Design the foot of a six-axis arm. Datum: waist axis at the mounting deck.
- Deck: four M16 threads on a 300 mm square.
- Top, 226 mm up: the waist reducer's fixed side, 176 mm across, with eight M12 threads on a 140 mm circle, screwed from below. In its centre sits a cable pipe with a pressed head, 70 × 12 mm, and a 50 mm bore.
- Rear, 180 mm behind the axis: an upright connector plate, 146 × 160 mm, centred 108 mm up, with six M5 screws. Its plugs and board need 106 × 122 mm clear.
- A 44 mm cable bundle bends from the plate up into the pipe. A P-clip holds it, on an M5 screw 92 mm behind the axis, 28 mm to one side and 106 mm up.
- An earth lead needs an M6 thread at a rear corner, within reach from above.
- A stop block sits 203 mm up on two M16 screws, 100 mm apart and 163 mm behind the axis. It takes 14 kN sideways, 280 mm up.
- Overturning moment up to 3.3 kN m; waist torque 2.4 kN m.
- Workshop, oil mist. 40 a year.

The foot must be stiff, hollow and open at the rear. That is a casting, and 40 a year pays for a sand pattern but not a die. Cast iron adds stiffness, and its weight does no harm at the bottom of the arm.

A cone with 13 mm walls rises from a 343 mm square plate, 22 mm thick. At the top of the cone 3.3 kN m gives about 5 MPa, so casting and stiffness set the wall. Two bolts on one side share 3.3/0.3 = 11 kN. The deck has no holes for locating pins, and the foot needs none: the waist torque asks 2.4/0.212 = 11 kN of friction at the bolts, and four M16 of class 8.8 give over 40 kN.

The reducer stands on a 31 mm ceiling, with a 4 mm deep pilot to centre it. Its screws are driven from the open underside.

A box at the rear carries the connector plate round a 112 × 124 mm window. Its top is milled at 203 mm for the stop, with threads 23 mm deep.

One core forms the whole room and is carried from below. The underside and the milled tops have 3 mm of stock.

The model, in CadQuery:

```python
"""Foot."""

import math
import cadquery as cq

LARGE_CLIP = (44, 28, 24.3)  # rubber-lined P-clip, DIN 3016: its bundle, and that bundle's axis from the screw and over the seat
DRAFT, STOCK = 1.5, 3  # of the sand castings
FOOT_SQUARE, FOOT_PLATE, FOOT_BOLTS, FOOT_H, FOOT_R, FOOT_WALL, FOOT_CEILING = 343, 22, 300, 230, (163, 139), 13, 195
BOX_X, BOX_W, BOX_H, BOX_CEILING, WINDOW, WINDOW_Z = -180, 164, 206, 170, (112, 124), 108  # connector box
CONNECTOR_PLATE = (146, 160)
WAIST_CARRIER = 176
WAIST_CIRCLES = (140, 222, 88)  # screw circles of the waist reducer; the first is that of its fixed side, on the foot
WAIST_Z = FOOT_H - 4
PIPE_BORE = 50
PIPE_HEAD = 70
PIPE_HEAD_L = 12
FOOT_CLIP = (-92, 106)
J1_STOP_X = (-188, -144)
J1_STOP_Z = (203, 287)
J1_STOP_PITCH = 100
THREADS = {3: (0.5, 2.5, 3.4, 6.5, 5.5), 4: (0.7, 3.3, 4.5, 8, 7), 5: (0.8, 4.2, 5.5, 9.5, 8.5), 6: (1, 5, 6.6, 11, 10), 8: (1.25, 6.8, 9, 15, 13),
           10: (1.5, 8.5, 11, 18, 16), 12: (1.75, 10.2, 13.5, 20, 18), 16: (2, 14, 17.5, 26, 24)}
LEAD_IN, DRILL_POINT = 0.5, 140


def turned(profile):
    """The solid that an (r, z) outline sweeps about the Z axis."""
    return cq.Workplane("XZ").polyline(profile).close().revolve(360, (0, 0, 0), (0, 1, 0))


def block(x0, x1, y0, y1, z0, z1):
    return cq.Workplane(origin=(x0, y0, z0)).box(x1 - x0, y1 - y0, z1 - z0, centered=False)


def drafted_box(x, width, height, edge):
    """A connector box from x into the foot, with draft, round corners and a round edge at its top."""
    face = cq.Sketch().rect(-60 - x, width).vertices().fillet(10)
    return (
        cq.Workplane(origin=((x - 60) / 2, 0, -STOCK))
        .placeSketch(face)
        .extrude(height + STOCK, taper=1)
        .faces(">Z").edges().fillet(edge)
    )


def blend(casting, body, radius):
    """Adds a body to the casting and fillets the seam between them."""
    own_edges = cq.Compound.makeCompound(casting.edges().vals() + body.edges().vals())

    def on_seam(edge):
        middle = cq.Vertex.makeVertex(*edge.positionAt(0.5).toTuple())
        return edge.Center().z > 0 and middle.distance(own_edges) > 0.01

    return casting.union(body).edges().filter(on_seam).fillet(radius)


def tap(points, size, depth):
    """Sinks blind tapped holes at the points of a workplane."""
    pitch, drill = THREADS[size][:2]
    r, end = drill / 2, -depth - 3 * pitch
    tool = turned([(0, 0), (size / 2, 0), (size / 2, -depth), (r, -depth), (r, end),
                   (0, end - r / math.tan(math.radians(DRILL_POINT / 2)))]).val()
    return points.cutEach(lambda location: tool.moved(location), True)


def foot_casting():
    """The outside as cast: parted at the underside, with stock there, on the top and on the connector face."""
    (low, high), top = FOOT_R, FOOT_H + STOCK
    casting = turned([(0, -STOCK), (low, -STOCK), (high - 2, top), (0, top)]).edges(">Z").fillet(18)
    plate = (
        cq.Workplane(origin=(0, 0, -STOCK))
        .placeSketch(cq.Sketch().rect(FOOT_SQUARE, FOOT_SQUARE).vertices().fillet(24))
        .extrude(FOOT_PLATE + STOCK, taper=2)
    )
    casting = blend(casting, plate, 6)
    return blend(casting, drafted_box(BOX_X - 6, BOX_W, BOX_H, 4), 4)


def foot_core():
    """The room for the cables, with its print below the parting."""
    low, high = FOOT_R
    core = turned([(0, -40), (low - FOOT_WALL - 6, -40), (low - FOOT_WALL, -STOCK),
                   (high - FOOT_WALL + 2, FOOT_CEILING), (0, FOOT_CEILING)]).edges(">Z").fillet(20)
    core = core.union(drafted_box(BOX_X + 14, BOX_W - 30, BOX_CEILING, 5))
    boss = (
        cq.Workplane(cq.Plane((FOOT_CLIP[0], -LARGE_CLIP[1], FOOT_CEILING), (1, 0, 0), (0, 0, -1)))
        .circle(14)
        .extrude(FOOT_CEILING - FOOT_CLIP[1], taper=DRAFT)
        .faces("<Z").edges().fillet(2)
    )
    # leaves the clip's boss, blended into the ceiling all round
    return core.cut(boss).edges(cq.selectors.NearestToPointSelector((-105, -32, FOOT_CEILING))).fillet(3)


BOX_FACE = cq.Workplane(cq.Plane((BOX_X, 0, WINDOW_Z), (0, 1, 0), (-1, 0, 0)))
PLATE_TOP = cq.Workplane(origin=(0, 0, FOOT_PLATE))
CEILING = cq.Workplane(cq.Plane((0, 0, FOOT_CEILING), (1, 0, 0), (0, 0, -1)))
CLIP_SEAT = cq.Workplane(cq.Plane((FOOT_CLIP[0], -LARGE_CLIP[1], FOOT_CLIP[1]), (1, 0, 0), (0, 0, -1)))
STOP_PAD = cq.Workplane(origin=(J1_STOP_X[1] - 19, 0, J1_STOP_Z[0]))
STOP_PAD_X = J1_STOP_X[1] + 1  # where the box's milled top ends

foot = foot_casting().cut(foot_core())
foot = foot.intersect(block(BOX_X, FOOT_SQUARE, -FOOT_SQUARE, FOOT_SQUARE, 0, FOOT_H))
window = cq.Workplane(BOX_FACE.plane).rect(*WINDOW).extrude(-24).edges("|X").fillet(10)
foot = foot.cut(window)
foot = foot.cut(block(BOX_X, STOP_PAD_X, -BOX_W, BOX_W, J1_STOP_Z[0], FOOT_H))

# J1 stop
foot = tap(foot.copyWorkplane(STOP_PAD).pushPoints([(0, -J1_STOP_PITCH / 2), (0, J1_STOP_PITCH / 2)]), 16, 23)

# Deck bolts
foot = (
    foot.copyWorkplane(PLATE_TOP)
    .rarray(FOOT_BOLTS, FOOT_BOLTS, 2, 2)
    .cboreHole(THREADS[16][2], THREADS[16][3], 2, FOOT_PLATE)
)

# Reducer pilot, pipe seat and cable way
pilot_r, seat_r, way_r = WAIST_CARRIER / 2, PIPE_HEAD / 2, (PIPE_BORE + 4) / 2
foot = foot.cut(turned([
    (0, FOOT_H), (pilot_r + LEAD_IN, FOOT_H), (pilot_r, FOOT_H - LEAD_IN), (pilot_r, WAIST_Z),
    (seat_r + LEAD_IN, WAIST_Z), (seat_r, WAIST_Z - LEAD_IN), (seat_r, WAIST_Z - PIPE_HEAD_L),
    (way_r, WAIST_Z - PIPE_HEAD_L), (way_r, FOOT_CEILING), (0, FOOT_CEILING),
]))

# Reducer screws
foot = (
    foot.copyWorkplane(CEILING)
    .polarArray(WAIST_CIRCLES[0] / 2, 22.5, 360, 8)
    .cboreHole(THREADS[12][2], THREADS[12][3], 2, WAIST_Z - FOOT_CEILING)
)

# Connector plate
foot = tap(foot.copyWorkplane(BOX_FACE).rarray(CONNECTOR_PLATE[0] - 16, (CONNECTOR_PLATE[1] - 18) / 2, 2, 3), 5, 10)

# Earth screw
foot = foot.copyWorkplane(PLATE_TOP).pushPoints([(-125, 135)]).cboreHole(6, THREADS[16][3], 2, FOOT_PLATE)

# Harness clip
foot = tap(foot.copyWorkplane(CLIP_SEAT).pushPoints([(0, 0)]), 5, 12)

result = foot
```
